Along each side of a sweeper's roller housing a gap stays open between the side plate and the floor, and dust escapes there. Close it. The plate's inner face is flat; its lower edge is 15 to 21 mm above the floor and ramps up at both ends, to about 50 mm at the front wall and 58 mm at the rear one. Three M3 threads lie 27 mm above the floor, one in the middle and one 82.5 mm to each side, and a clamping strip of 180 × 12 × 2 mm goes under the screw heads. Front and rear walls stand 225 mm apart, evenly about the middle thread, and end 62 mm above the floor; rubber flaps hang below them, and stop 13 mm short of the plate. Turning bristles come within 8 mm of the plate. As the brushes wear, the housing swings down about a pivot ahead of it, by about 9 mm at the front brush and 15 mm at the rear one, and it must still ride over grit and small steps. Two per machine, 2,000 a year.

The housing sinks further than any gap that would still hold back dust, so the seal has to touch the floor at times and bend. That calls for rubber: 2 mm NBR sheet, cut on a steel-rule die, which is a cheap tool for a flat shape.

New, the skirt hangs 2 mm clear of the floor, so it doesn't drag until the brushes have worn. From the screw line it reaches 25 mm down and 6 mm up, where the strip clamps it along most of its length; at each end an ear rises to 34 mm.

It is 222 mm long, which ends it 1.5 mm short of each wall's inner face. The walls themselves end above it, and the flaps below them don't reach the plate, so a slot 13 mm wide stays open at each corner; the flaps must be cut wider to close it. With the strip and a button head the stack is under 6 mm thick, so the bristles pass clear of it while it hangs straight. Once the housing has sunk, the free rubber folds over. Where it folds inward at the rear brush, it reaches some 15 mm from the plate, under the ends of the bristles, and they wear it; check it at every brush change. The holes are 3.4 mm for the M3 screws, and the lower corners are rounded to 3 mm.

The ears close the gap under the plate's ramped ends. Between them the top edge is 33 mm above the floor, but at the skirt's ends the plate's edge has risen to 48 mm in front and 56 mm at the rear, so a straight top edge would leave wedges up to 15 and 23 mm high open. The ears end 1 mm below the walls' feet and reach at least 5 mm above the plate's edge. The strip doesn't hold them, so they are glued to the plate with contact adhesive. Their inner edges slant with the ramps, and so keep clear of the gear guard's screws, which end in one of the plates 95.5 mm to each side of the middle and 54 mm above the floor. Both ears are alike, so the skirt fits either side. Below the ramps the rubber creases as the housing sinks, and can bulge in among the bristles; look there too at every brush change.

The model, in build123d:

```python
"""Side skirt.

The origin is the middle screw hole, 27 above the floor, on the face that lies against the plate; x runs along the plate, y up.
The 460.5 is the hole's place along the machine, and isn't used here.
"""

from functools import cache
from build123d import *

SHEET = 2
SIDE_SKIRT_AT, SIDE_SKIRT_SCREWS = (460.5, 27), (-82.5, 0, 82.5)
SKIRT_EAR = [(111, 3), (111, 34), (104, 34), (86, 6)]  # glued over the plate's ramp; its slanted edge passes a guard screw at (95.5, 27)


def side_strip(length, below):
    with BuildPart() as piece:
        with BuildSketch():
            with Locations((0, (6 - below) / 2)):
                RectangleRounded(length, 6 + below, 3)
            with Locations(*[(x, 0) for x in SIDE_SKIRT_SCREWS]):
                Circle(1.7, mode=Mode.SUBTRACT)
        extrude(amount=SHEET)
    return piece.part


@cache
def make_side_skirt():
    with BuildPart() as skirt:
        add(side_strip(222, SIDE_SKIRT_AT[1] - 2))
        with BuildSketch():  # an ear at each end
            Polygon(*SKIRT_EAR, *[(-x, y) for x, y in SKIRT_EAR[::-1]], align=None)
        extrude(amount=SHEET)
    return skirt.part


result = make_side_skirt()
```
